A tension spring opens a medium-voltage switch by pulling on a lever. This part joins the spring's hook to the lever.

1. The lever is 12 mm thick and has an M14 x 1.5 thread right through. Its face is the datum.
2. The next plate is 50 mm away from that face.
3. The spring is 48 mm in outside diameter, of 7 mm wire, and must run midway in that gap, 25 mm from the lever.
4. The pull reaches 1.2 kN when the switch is closed. The hook turns on the part as the lever swings through 50°.
5. The hook must not creep sideways, even when the spring snaps the switch open.
6. It is fitted with an ordinary spanner. 600 a year.

The spring has just 1 mm of air on each side, so the hook's place is fixed: a groove centred 25 mm from the lever. It is 7 wide for the 7 mm wire and 13 in diameter on a 16 mm body, so shoulders 1.5 mm high hold the hook. They meet the round wire below its middle, where it is only 5.74 wide, so the hook can shift (7 - 5.74) / 2 = 0.63 mm each way, which leaves the spring 0.37 mm of air. A groove 8 wide would let it shift 1.13 mm, and the spring could rub on the lever or the plate.

The peg is a cantilever. At the lever the moment is 1.2 kN x 25 mm = 30 N·m. The weakest section is the thread's undercut, 12 mm in diameter, which runs 3 mm into the lever. If the shoulder carried nothing, the moment at its far end would be 1.2 kN x 28 mm = 33.6 N·m: 33,600 / 170 = 198 MPa. C45 takes that with reserve.

The thread is 11.5 long, so it stays inside the 12 mm lever. The peg ends 35 mm from the lever, 15 short of the next plate. Two flats 13 apart on its last 4 mm take the spanner. It is turned from 16 mm bright bar and zinc plated.

CAD program (build123d, mm):

```python
"""Spring peg. Its groove takes the opening spring's hook."""

import math
from build123d import *

def grid(xs, ys, centre=(0, 0)):
    return [Vector(centre) + (x, y) for x in xs for y in ys]


def pair(apart):
    return -apart / 2, apart / 2


LEVER_T = 12
PITCH = {3: 0.5, 4: 0.7, 5: 0.8, 6: 1, 8: 1.25, 10: 1.5, 12: 1.75, 24: 3}
HEIGHT = 2250
PIN_D = 16
PIN_HEAD = 20
PIN_THREAD = 14
PIN_PITCH = 1.5
PEG_L = 25
PEG_NECK = 13
PLANES = {"x": (Plane.YZ, 1), "y": (Plane.XZ, -1), "z": (Plane.XY, 1)}
ORIGIN = Vector(0, 0)


def relief(pitch):
    """Width and depth of the undercut at a thread's shoulder."""
    return 2 * pitch, round(0.7 * pitch, 1)


def circles(d, *centres):
    with BuildSketch() as sketch:
        with Locations(*centres or [ORIGIN]):
            Circle(d / 2)
    return sketch.sketch


def panels(size, *centres, r=0):
    with BuildSketch() as sketch:
        with Locations(*centres or [ORIGIN]):
            RectangleRounded(*size, r) if r else Rectangle(*size)
    return sketch.sketch


def outline(*corners, r=0):
    corners = [Vector(corner) for corner in corners]
    if sum(a.cross(b).Z for a, b in zip(corners, corners[1:] + corners[:1])) < 0:
        corners.reverse()
    with BuildSketch() as sketch:
        Polygon(*corners, align=None)
        if r:
            fillet(sketch.vertices(), r)
    return sketch.sketch


def pad(sketch, axis, start, end, mode=Mode.ADD):
    """Extrudes a sketch between two places on an axis."""
    plane, sign = PLANES[axis]
    extrude(plane.offset(sign * min(start, end)) * sketch, amount=abs(end - start), dir=plane.z_dir * sign, mode=mode)


def cut(sketch, axis="z", start=-HEIGHT, end=HEIGHT):
    pad(sketch, axis, start, end, Mode.SUBTRACT)


def turned(*profile, axis="z", mode=Mode.ADD):
    """Revolves a profile of (diameter, place along the axis)."""
    section = outline(*((d / 2, place) for d, place in profile))
    revolve(Plane.XZ * section if axis == "z" else section, Axis.Z if axis == "z" else Axis.Y, mode=mode)


def tip(d, end, way, chamfer_size=0.5):
    """A chamfered end, from the flank to the axis."""
    return [(d, end - way * chamfer_size), (d - 2 * chamfer_size, end), (0, end)]


def stud(d, shoulder, end, pitch=None):
    """A male thread with its undercut, from the shoulder to the axis."""
    (width, depth), way = relief(pitch or PITCH[d]), math.copysign(1, end - shoulder)
    return [(d - 2 * depth, shoulder), (d - 2 * depth, shoulder + way * width), (d, shoulder + way * width), *tip(d, end, way, depth)]


end = PEG_L + 10
with BuildPart() as piece:
    turned(*stud(PIN_THREAD, 0, 0.5 - LEVER_T, PIN_PITCH)[::-1], (PIN_D, 0), (PIN_D, end), (0, end))
    cut(circles(PIN_HEAD) - circles(PEG_NECK), "z", PEG_L - 3.5, PEG_L + 3.5)  # no wider than the wire, or the spring can rub
    cut(panels((10, PIN_HEAD), *grid(pair(PEG_NECK + 10), (0,))), "z", end - 4, end)

result = piece.part
```
